House the roll gear and carry its worm. Datum is a point on the horizontal roll axis: x right, y rearward, z up.

- Wheel: 148.3 mm across, y -30 to -10, fitted from the front. A 72 mm shaft collar follows, to y = 14.
- Worm: along x, 36 mm across, tooth force up to 2.4 kN. Its 40 mm bearing sleeves centre on y = -20.3, z = -88.14 and sit 16.2 mm deep from x = ±80. End flanges take four M5 on a 26 mm radius.
- Front cheek: at y = -54; M6 at (±16, -104) and (±43, -70).
- Rear cheek: at y = 12; M6 at (±16, -104).
- Both cheeks: 5 mm dowels at (±31, -104).
- Round cover, 172 mm: seats at y = -34, above z = -57; five M4 on an 80.5 mm radius.
- Stop: a 12 mm pin on a 58 mm radius, upright at zero, reaches forward to y = 6, chamfered 1.2 mm. It must stop at ±62 degrees and may push with 5.2 kN.

Greased inside; 40 yearly.

Gear, bearings, stop and both cheeks must agree in one piece, so I mill it from solid 6061-T6 and anodise it. Forty a year doesn't pay for a casting pattern.

The gear room is 152 mm in diameter, 1.9 mm clear of the teeth, inside a 10 mm wall. Below it a block 160 mm long holds the worm in a 37 mm bore with a seat at each end. Above z = -57 the front is cut back to y = -34 for the cover. Below, it runs on to y = -54, so the front cheek bears directly on the block.

The rear wall is 10 mm thick. A 13 mm wide arc slot, 6.5 mm deep, takes the stop pin; 5.2 kN on the 12 x 4.8 mm beside the pin's chamfer is 90 MPa.

The dowel holes are blind and can't be reamed through with the cheeks, so they are held to a position of 0.016 mm. The left wall continues rearward as an 8 mm wing with a groove and two M3 holes.

The part in build123d (millimetres):

```python
"""Roll case."""

import math
from build123d import *

RIGHT = (1, 0, 0)
LEFT = (-1, 0, 0)
BACK = (0, 1, 0)
FRONT = (0, -1, 0)
SUNK = (Align.CENTER, Align.CENTER, Align.MAX)
CUT = Mode.SUBTRACT


def polar(r, angle):
    return r * math.cos(math.radians(angle)), r * math.sin(math.radians(angle))


def ring(r, count, first=0):
    return [polar(r, first + 360 * k / count) for k in range(count)]


def pairs(*points):
    """Each point and its mirror image in the first coordinate."""
    return [(side * u, v) for u, v in points for side in (-1, 1)]


PITCH = {3: 0.5, 4: 0.7, 5: 0.8, 6: 1, 8: 1.25, 10: 1.5}
DOWEL = 5
LEAD_IN = 0.5
TILT_STOP = 62
HEADING_M, HEADING_WORM_D, HEADING_TEETH = 1.5, 28, 120
TILT_M, TILT_WORM_D, PITCH_TEETH, ROLL_TEETH = 2, 32, 130, 72
HEADING_HELIX, TILT_HELIX = (math.degrees(math.asin(m / d)) for m, d in ((HEADING_M, HEADING_WORM_D), (TILT_M, TILT_WORM_D)))
HEADING_LEAD, TILT_LEAD = (math.pi * m / math.cos(math.radians(b)) for m, b in ((HEADING_M, HEADING_HELIX), (TILT_M, TILT_HELIX)))
HEADING_WHEEL_R, ARC_R, ROLL_WHEEL_R = (z * lead / math.tau for z, lead in ((HEADING_TEETH, HEADING_LEAD), (PITCH_TEETH, TILT_LEAD), (ROLL_TEETH, TILT_LEAD)))
ROLL_CD = ROLL_WHEEL_R + TILT_WORM_D / 2
TILT_HALF = 80
SEAT_D = 40
ECCENTRIC = 0.3
SEAT_DEPTH = 16
SEAT_FLOOR = -SEAT_DEPTH - 0.2
FLANGE_SCREWS = ring(26, 4, 45)
TILT_BORE = 37
ROLL_WORM_Y = -20
CASE_R, CASE_ROOM_R, CASE_Y0, CASE_RING_Y, CASE_WALL_Y, CASE_Y1 = 86, 76, -54, -34, 2, 12
CASE_Z0, CASE_LEDGE, CASE_SHOULDER = -121, -57, -52
WING_T, WING_Y, WING_Z0, WING_Z1 = 8, 44, -99, -55
WING_GROOVE, WING_HOLES = (-2, -61, 3, 1.5), [(20, -72), (36, -92)]  # front end, height, width and depth
CASE_COVER_SCREWS = [polar(80.5, a) for a in (10, 90, 170, 212, 328)]
FOOT_SCREWS, UPPER_SCREWS, FOOT_DOWELS = pairs((16, -104)), pairs((43, -70)), pairs((31, -104))
COLLAR_D = 72
ROLL_STOP_R = 58
ROLL_STOP_D = 12
ROLL_SLOT_DEPTH = 6.5


def at_x(x):
    return Plane.YZ.offset(x)


def at_y(y):
    """Its sketch lies in x and z, and extrudes toward the front."""
    return Plane.XZ.offset(-y)


def spots(points, way, level):
    """Places on a face that looks along way, at that coordinate; the points give the other two coordinates."""
    axis = [abs(v) for v in way].index(1)
    return [Plane(origin=(*p[:axis], level, *p[axis:]), z_dir=way).location for p in points]


def shifted(points, du, dv):
    return [(u + du, v + dv) for u, v in points]


def holes(places, *steps):
    """Round holes; each step is a diameter and its depth."""
    with Locations(*places):
        for d, depth in steps:
            Cylinder(d / 2, depth, align=SUNK, mode=CUT)


def tapped(places, d, depth):
    holes(places, (d, depth), (round(d - PITCH[d] + 0.01, 1), depth + 3 * PITCH[d]))


def reamed(places, depth, d=DOWEL):
    holes(places, (d, depth), (d - 0.2, depth + 1))


def seats(places, d, depth):
    """Bearing seats with their lead-in."""
    holes(places, (d, depth))
    with Locations(*places):
        Cone(d / 2, d / 2 + LEAD_IN, LEAD_IN, align=SUNK, mode=CUT)


def band(u0, u1, v0, v1, corner=0, mode=Mode.ADD):
    """A rectangle between its four sides."""
    with Locations(((u0 + u1) / 2, (v0 + v1) / 2)):
        if corner:
            RectangleRounded(abs(u1 - u0), abs(v1 - v0), corner, mode=mode)
        else:
            Rectangle(abs(u1 - u0), abs(v1 - v0), mode=mode)


def near(things, *points):
    """The vertices of a sketch that lie nearest to the points."""
    return [things.sort_by_distance(p)[0] for p in points]


def stop_slot(r, width, pin, middle, lug=0):
    """The arc slot whose round ends a pin, or a lug of that half angle, meets at the tilt stop."""
    half = TILT_STOP + lug - math.degrees((width - pin) / 2 / r)
    SlotArc(Edge.make_circle(r, start_angle=middle - half, end_angle=middle + half), width)


def worm_bore(points, ways, half, d):
    """A passage with a seat at each end, on whose floor a flange clamps an eccentric sleeve."""
    holes(spots(points, ways[1], sum(ways[1]) * half), (d, 2 * half))
    for way in ways:
        seats(spots(points, way, sum(way) * half), SEAT_D, -SEAT_FLOOR)


worm_at, centre = [(ROLL_WORM_Y - ECCENTRIC, -ROLL_CD)], [(0, 0)]
with BuildPart() as case:
    with BuildSketch(at_y(CASE_Y1)) as outline:
        Circle(CASE_R)
        band(-TILT_HALF, TILT_HALF, CASE_Z0, CASE_SHOULDER)
        fillet(near(outline.vertices(), *pairs((math.sqrt(CASE_R**2 - CASE_SHOULDER**2), CASE_SHOULDER))), 5.5)
    extrude(amount=CASE_Y1 - CASE_Y0)
    with BuildSketch(at_y(CASE_RING_Y)):  # the cover lies on the ring, over a ledge
        band(-CASE_R - 1, CASE_R + 1, CASE_LEDGE, CASE_R + 1)
    extrude(amount=CASE_RING_Y - CASE_Y0, mode=CUT)
    holes(spots(centre, FRONT, CASE_Y0), (2 * CASE_ROOM_R, CASE_WALL_Y - CASE_Y0), (COLLAR_D + 1, CASE_Y1 - CASE_Y0))
    with BuildSketch(at_y(CASE_Y1)):
        stop_slot(ROLL_STOP_R, ROLL_STOP_D + 1, ROLL_STOP_D, 90)
    extrude(amount=ROLL_SLOT_DEPTH, mode=CUT)
    with BuildSketch(at_x(-TILT_HALF)):
        band(CASE_Y1, WING_Y, WING_Z0, WING_Z1)
    extrude(amount=WING_T)
    start, level, width, depth = WING_GROOVE
    with BuildSketch(at_x(-TILT_HALF)):
        band(start, WING_Y + width, level - width / 2, level + width / 2, width / 2 - 0.01)
    extrude(amount=depth, mode=CUT)
    holes(spots(WING_HOLES, LEFT, -TILT_HALF), (3, WING_T))
    worm_bore(worm_at, (LEFT, RIGHT), TILT_HALF, TILT_BORE)
    for way in (LEFT, RIGHT):
        tapped(spots(shifted(FLANGE_SCREWS, *worm_at[0]), way, way[0] * TILT_HALF), 5, 9.5)
    tapped(spots(CASE_COVER_SCREWS, FRONT, CASE_RING_Y), 4, 7.5)
    tapped(spots(FOOT_SCREWS + UPPER_SCREWS, FRONT, CASE_Y0), 6, 11)
    tapped(spots(FOOT_SCREWS, BACK, CASE_Y1), 6, 11)
    reamed(spots(FOOT_DOWELS, FRONT, CASE_Y0) + spots(FOOT_DOWELS, BACK, CASE_Y1), 8)

result = case.part
```
